- Seals one long side of a motor's terminal box against coolant splash.
- Datum: the outside of the box floor. The floor stands upright against the motor's side, and "up" here means away from it. The side is 118 long. A low steel wall runs along it up to 32; at each end a tab 13 wide carries on upward. All of these lie in one plane.
- A sheet lid covers the side. On one side of the box its lower edge is at 25.
- Steel stops hold the lid 1.0 off the wall. Two of them, 4.2 across, stand in the tabs at 58, 51 either side of centre.
- Another seal crosses the top of each tab, with its underside at 79.
- The lid comes off for wiring and must seal again.
- Each box has two such sides; 4,000 pieces a year.

Steel stops already fix the gap at 1 mm, so the gasket only has to be a little thicker than that and soft. It is closed-cell sponge, 1.5 mm thick, squeezed by a third. The stops keep it from being crushed, so it recovers when the lid comes off.

The shape is a U, 118 mm wide. Its bar lies on the low wall from 25 to 32 mm, between the lid's edge and the wall's top. Its two legs, 13 mm wide, cover the tabs up to 79 mm, where they meet the top seals. On the motor the bar stands upright, so water on the lid's edge runs down to one of its corners. Cutting the gasket in one piece leaves no joint there.

Two 4.5 mm holes clear the stops. The outline is the same left and right, so one cutting die serves both sides of the box. It is self-adhesive and stays on the box.

The model, in CadQuery:

```python
"""Side gasket. Lies on a low flange and the two tabs above it; y is the distance from the outside of the box floor."""

import cadquery as cq

BOX_H = 118
BOX_DEPTH = 82
LID_T = 1.5
GASKET_T, GASKET_GAP = 1.5, 1  # closed-cell sponge, free and squeezed against steel stops
TRAY_DEPTH = BOX_DEPTH - LID_T - GASKET_GAP
TRAY_FLANGE = 32
TRAY_TAB = 13
LID_SCREW_X, LID_SCREW_Z, LID_TOP_Y = 51, (9, 58), -22
LID_SCREWS = {  # by the side that they are on
    "rear": [(x * LID_SCREW_X, z) for x in (1, -1) for z in LID_SCREW_Z],
    "front": [(x * LID_SCREW_X, LID_SCREW_Z[1]) for x in (1, -1)],
    "top": [(x * LID_SCREW_X, LID_TOP_Y) for x in (1, -1)],
}
LID_FRONT_EDGE = 25  # the lid's lower edge on one side of the box
POST_D = 4.2
GASKET_HOLE = POST_D + 0.3
GASKET_TOP = TRAY_DEPTH + GASKET_GAP - GASKET_T
SIDE_GASKET = [(side * x, y) for side in (1, -1) for x, y in ((BOX_H / 2 - TRAY_TAB, TRAY_FLANGE), (BOX_H / 2 - TRAY_TAB, GASKET_TOP), (BOX_H / 2, GASKET_TOP), (BOX_H / 2, LID_FRONT_EDGE))[::side]]

gasket = (
    cq.Workplane("XY")
    .polyline(SIDE_GASKET)
    .close()
    .pushPoints(LID_SCREWS["front"])
    .circle(GASKET_HOLE / 2)
    .extrude(GASKET_T)
)

result = gasket
```
